One on each side of a drone's slide-in battery: it locks the pack, and a thumb or finger releases it.

- Datum: outer face of the drone's side wall, at the window's centre; depths inward. The pack slides in forward.
- Side wall: depth 0 to about 1.1 mm; window 19.6 x 11.6, corners 3.3.
- Pack wall: depth 1.6 to 2.6; window 19.3 x 11.3. Behind it there is room 34 mm long, down to depth 5.5, and in its floor a pocket for the spring, 25.6 x 10.3 mm, down to depth 6.
- A leaf spring 10 mm wide pushes outward from behind, on a flat crown 1 mm long at the window's centre: 3.3 N at rest, 7.7 N pressed.
- Ejector springs load the locked button rearward with 9.6 N.
- It must stay in the pack, snap in by itself when the pack is pushed home, and slide without grease.
- 600,000 a year.

The button slides dry on plastic and is pressed for years, which suits moulded acetal.

The body is 19 x 11 mm and stands 0.1 mm proud of the side wall. Its rear edge is square, so the 9.6 N can't cam it inward. Spread over about 5 mm of straight edge and 1 mm of wall, that is 2 MPa. The front edge is a ramp that falls 1.6 mm in 3 mm, and the side wall presses it in as the pack arrives.

A flange about 1 mm thick and 21.8 x 13.4 mm is wider than the pack's window, so the button stays captive. Travel is 1.7 mm. Pressed, its face is flush with the pack and clear of the drone's wall.

Two pockets from behind keep most walls near 1.2 mm. The 1.6 mm rib between them lies on the centre, where the spring's crown pushes. As drawn, it is thicker than the 1.3 mm face and will leave a sink mark across it. The rib must be thinned to 0.8 mm, about 0.6 of the face, before the mould is cut; the 10 mm leaf also bears on the rims of the 8.6 mm wide pockets. The front wall is 2.6 mm thick and may sink a little too, but on the ramp that does no harm.

The model, in CadQuery:

```python
"""Latch button. From the underside of its flange outward along z; the ramp is at the front."""

import cadquery as cq

BUTTON = (19, 11)
BUTTON_R = 3
BUTTON_Y = 21.1
FLANGE_Y = (17.3, 18.28)


def pad(x0, x1, y0, y1, z0, z1, r):
    """A block or pocket with its upright edges rounded by r."""
    return (
        cq.Workplane("XY", origin=((x0 + x1) / 2, (y0 + y1) / 2, z0))
        .rect(x1 - x0, y1 - y0)
        .extrude(z1 - z0)
        .edges("|Z")
        .fillet(r)
    )


long, high, flange, top = BUTTON[0] / 2, BUTTON[1] / 2, FLANGE_Y[1] - FLANGE_Y[0], BUTTON_Y - FLANGE_Y[0]

button = pad(-long - 1.4, long + 1.4, -high - 1.2, high + 1.2, 0, flange, 2)
button = button.union(pad(-long, long, -high, high, flange, top, BUTTON_R))

ramp = (
    cq.Workplane("XZ")
    .polyline([(long - 3, top), (long + 0.2, top - 1.7), (long + 0.2, top)])
    .close()
    .extrude(high, both=True)
)
button = button.cut(ramp)

for x0, x1 in ((1.2 - long, -0.8), (0.8, long - 2.6)):
    button = button.cut(pad(x0, x1, 1.2 - high, high - 1.2, 0, top - 1.3, 1.6))

result = button
```
